On a quadcopter's nose, this part holds an action camera above and a tilting pilot's camera below. Datum: the tilt axis, z up along the part, y aft.

- Two fixed arms, inner faces 23.9 mm apart, hold it. Each has a groove 0.65 mm deep and open upward, its flanks drafted 30° from 5.1 mm wide at the arm's face to 4.4 mm at the groove's floor, with M2 clearance holes at z = 0 and −6.5.
- Pilot's camera: 14 mm wide and high, y −2 to 5.5, in an adapter 19.1 mm wide, or 19.4 mm over the ramped 5 mm pads round its screws on the tilt axis. The adapter's side blocks, beyond x = ±7.15, have a 4 mm hub radius and stop faces reaching 7.2 mm. They need stops at 55° above aft, and at a 4.6 mm round centred on z = −6.5.
- Action camera: 61 × 39.4 × 12 mm, 35 g, slid in sideways without tools. A 5 × 0.6 mm strap goes round it, and a 0.5 mm lining in front.
- Crash load: 10 N forward at z = 33.
- 2,000 a year.

Slots, stops and a hooked roof face several ways, so a mould would need slides. Sintered PA12 needs none. The part is built lying on its front wall, so the layers run up the wall that takes the crash.

- **Front wall:** 14.2 × 2 mm. Its foot flares to 19.4 mm, of which the strap's slot parts 5.6 mm from the floor. There 10 N × 22 mm / 9.2 mm³ gives 24 MPa, against about 45.
- **Roof:** 1.7 mm thick, with a bead that pinches the camera by 0.5 mm. Ramps at both ends let it slide in from either side.
- **Strap:** it passes down through a slot in the floor and forward under the wall, so it can draw the camera onto the lining.
- **Cheeks:** 19.4 mm apart inside, each with a 0.8 mm key for the arm's groove. The lower screws form their thread in 1.6 mm holes.
- **Stops:** a block above the axis and the round boss of the lower screw, both starting at x = ±7.3, clear of the pilot's camera.

The part in CadQuery (millimetres):

```python
"""Cradle. The action camera slides in from the side, under the sprung roof, and the strap draws it onto the lining."""

import math
import cadquery as cq

M2_CLEAR = 2.2
M2_PILOT = 1.6
BAY, CHEEK_T, MOUNT_T, LOCK_DROP = 19.4, 2.1, 3, 6.5          # bay for the pilot's camera in its adapter
PLAY, ENTRY, CLAMP_PAD_D = 0.15, 0.5, 5                       # play a side, but for the ramped pads that the side screws squeeze
KEY_H, KEY_DRAFT = 0.8, 30                                    # the cradle's keys drop into grooves of the mount
CRADLE_X = BAY / 2 + CHEEK_T
MOUNT_X = CRADLE_X + MOUNT_T
ACTION_T, ACTION_H, ACTION_PLAY, ROOF_PINCH = 12, 39.4, 0.3, 0.5     # body of a stripped GoPro or SMO 4K, 61 x 39.4 x 12
CRADLE_HALF, FLOOR_UNDER, FLOOR_TOP, ROOF_TOP = 6.5, 7.65, 11.2, 54.6
WALL_X, WALL_T, WALL_FLARE, ROOF_T, ROOF_END, LIP_L = 7.1, 2, 15.5, 1.7, 6, 3
LEDGE_W, LEDGE_H, SHOULDER = 8, 1.2, 8.6
STRAP_W, STRAP_T, STRAP_PLAY, STRAP_SLOT, STRAP_NOTCH = 5, 0.6, 0.6, 1.2, 1.5
LINING_T = 0.5
ACTION_BACK = -CRADLE_HALF + WALL_T + LINING_T + ACTION_T + ACTION_PLAY
ACTION_FOOT = FLOOR_TOP + LEDGE_H + STRAP_T
BACK_X, BACK_T, BACK_TOP, BACK_CUT = 6, 1.6, 34.8, 3.6
BACK_Y = ACTION_BACK + STRAP_T
CHEEK_SIDE = [(-CRADLE_HALF, SHOULDER, 0), (-CRADLE_HALF, -11, 3), (2.5, -11, 3), (CRADLE_HALF, -1, 4), (CRADLE_HALF, SHOULDER, 0)]
LOCK_BOSS_D, LOCK_BOSS_X = 4.6, 7.3
STOP_AT, STOP_UNDER = 35, 1.5                                 # the face that stops the tilt upward leans so far aft
ADAPTER_HUB = 4


def outline(profile, corners):
    """A closed profile on a workplane from corners (x, y) or (x, y, radius)."""
    points = [cq.Vector(c[0], c[1]) for c in corners]
    for k, corner in enumerate(corners):
        p, radius = points[k], corner[2] if len(corner) > 2 else 0
        a, b = (points[k - 1] - p).normalized(), (points[(k + 1) % len(points)] - p).normalized()
        half = a.getAngle(b) / 2
        reach = radius / math.tan(half)
        start = p + a * reach
        profile = profile.lineTo(start.x, start.y) if k else profile.moveTo(start.x, start.y)
        if radius:
            middle, end = p + (a + b).normalized() * (radius / math.sin(half) - radius), p + b * reach
            profile = profile.threePointArc((middle.x, middle.y), (end.x, end.y))
    return profile.close()


def both_sides(half):
    """The corners of a half, and those of its mirror image."""
    return [*half, *((-x, *rest) for x, *rest in reversed(half) if x)]


front, wall, roof_under, bead = -CRADLE_HALF, WALL_T - CRADLE_HALF, ROOF_TOP - ROOF_T, ACTION_FOOT + ACTION_H - ROOF_PINCH
floor_x = BAY / 2

cradle = outline(cq.Workplane("YZ"), CHEEK_SIDE).extrude(CRADLE_X, both=True)

# the bay, with a lead-in at its front
cradle = cradle.cut(
    outline(
        cq.Workplane("XY", origin=(0, 0, FLOOR_UNDER)),
        both_sides([(BAY / 2 + ENTRY, front), (BAY / 2, front + ENTRY), (BAY / 2, CRADLE_HALF)]),
    ).extrude(-ROOF_TOP)
)

# floor
cradle = cradle.union(
    outline(cq.Workplane("XZ"), both_sides([(CRADLE_X, SHOULDER), (floor_x, FLOOR_TOP)])).extrude(CRADLE_HALF, both=True)
)

# front wall
cradle = cradle.union(
    outline(
        cq.Workplane("XZ", origin=(0, front, 0)),
        both_sides([(floor_x, FLOOR_TOP), (WALL_X, WALL_FLARE, 3), (WALL_X, roof_under)]),
    ).extrude(-WALL_T)
)

# roof and its bead
cradle = cradle.union(
    outline(
        cq.Workplane("YZ"),
        [(front, roof_under), (front, ROOF_TOP, 0.8), (ROOF_END, ROOF_TOP, 0.8), (ROOF_END, bead, 0.8), (ROOF_END - LIP_L, bead, 1), (ROOF_END - 2 * LIP_L, roof_under)],
    ).extrude(WALL_X, both=True)
)

# ramps at both ends of the bead
for side in (1, -1):
    cradle = cradle.cut(
        outline(
            cq.Workplane("XZ"),
            [(side * WALL_X, roof_under), (side * WALL_X, bead), (side * (WALL_X - LIP_L), bead)],
        ).extrude(-ROOF_END)
    )

# back plate, bevelled toward the camera
cradle = cradle.union(
    outline(
        cq.Workplane("XY", origin=(0, 0, FLOOR_TOP)),
        both_sides([(BACK_X - 2 * ENTRY, BACK_Y), (BACK_X, BACK_Y + ENTRY), (BACK_X, BACK_Y + BACK_T)]),
    ).extrude(BACK_TOP - FLOOR_TOP)
)
for side in (1, -1):
    cradle = cradle.cut(
        outline(
            cq.Workplane("XZ", origin=(0, BACK_Y, 0)),
            [(side * BACK_X, BACK_TOP - BACK_CUT), (side * BACK_X, BACK_TOP), (side * (BACK_X - BACK_CUT), BACK_TOP)],
        ).extrude(-BACK_T)
    )

# its heel
cradle = cradle.union(
    outline(
        cq.Workplane("YZ"),
        [(CRADLE_HALF, FLOOR_UNDER), (BACK_Y + BACK_T, SHOULDER, 1), (BACK_Y + BACK_T, FLOOR_TOP), (CRADLE_HALF, FLOOR_TOP)],
    ).extrude(BACK_X, both=True)
)

# ledge
cradle = cradle.union(
    outline(
        cq.Workplane("XZ", origin=(0, wall, 0)),
        both_sides([(LEDGE_W / 2 + LEDGE_H, FLOOR_TOP), (LEDGE_W / 2, FLOOR_TOP + LEDGE_H)]),
    ).extrude(wall - BACK_Y)
)

# lock boss and stop block: the adapter's hub seats between them
boss_plane = cq.Workplane("YZ", origin=(LOCK_BOSS_X, 0, 0))
boss_l = BAY / 2 - LOCK_BOSS_X
stop = outline(
    boss_plane,
    [(0, 0), (FLOOR_UNDER * math.tan(math.radians(STOP_AT)), FLOOR_UNDER), (CRADLE_HALF, FLOOR_UNDER), (CRADLE_HALF, STOP_UNDER), (ADAPTER_HUB / 2, STOP_UNDER)],
).extrude(boss_l)
stop = stop.cut(cq.Workplane("YZ").circle(ADAPTER_HUB + PLAY).extrude(CRADLE_X))
boss = cq.Workplane("YZ", origin=(LOCK_BOSS_X, 0, -LOCK_DROP)).circle(LOCK_BOSS_D / 2).extrude(boss_l)

# a drafted key along both screws of each cheek
key = (
    cq.Workplane("YZ", origin=(CRADLE_X, 0, -LOCK_DROP / 2))
    .slot2D(LOCK_DROP + CLAMP_PAD_D, CLAMP_PAD_D, 90)
    .extrude(KEY_H, taper=KEY_DRAFT)
)
for feature in (stop, boss, key):
    cradle = cradle.union(feature).union(feature.mirror("YZ"))

cradle = cradle.cut(cq.Workplane("YZ").circle(M2_CLEAR / 2).extrude(MOUNT_X, both=True))
cradle = cradle.cut(cq.Workplane("YZ", origin=(0, 0, -LOCK_DROP)).circle(M2_PILOT / 2).extrude(MOUNT_X, both=True))

# the strap's way down through the floor and forward under the wall
notch = FLOOR_UNDER + STRAP_NOTCH
cradle = cradle.cut(
    outline(
        cq.Workplane("YZ"),
        [(front, FLOOR_UNDER), (wall + STRAP_SLOT, FLOOR_UNDER), (wall + STRAP_SLOT, WALL_FLARE), (wall, WALL_FLARE), (wall, notch), (front, notch)],
    ).extrude((STRAP_W + STRAP_PLAY) / 2, both=True)
)

result = cradle
```
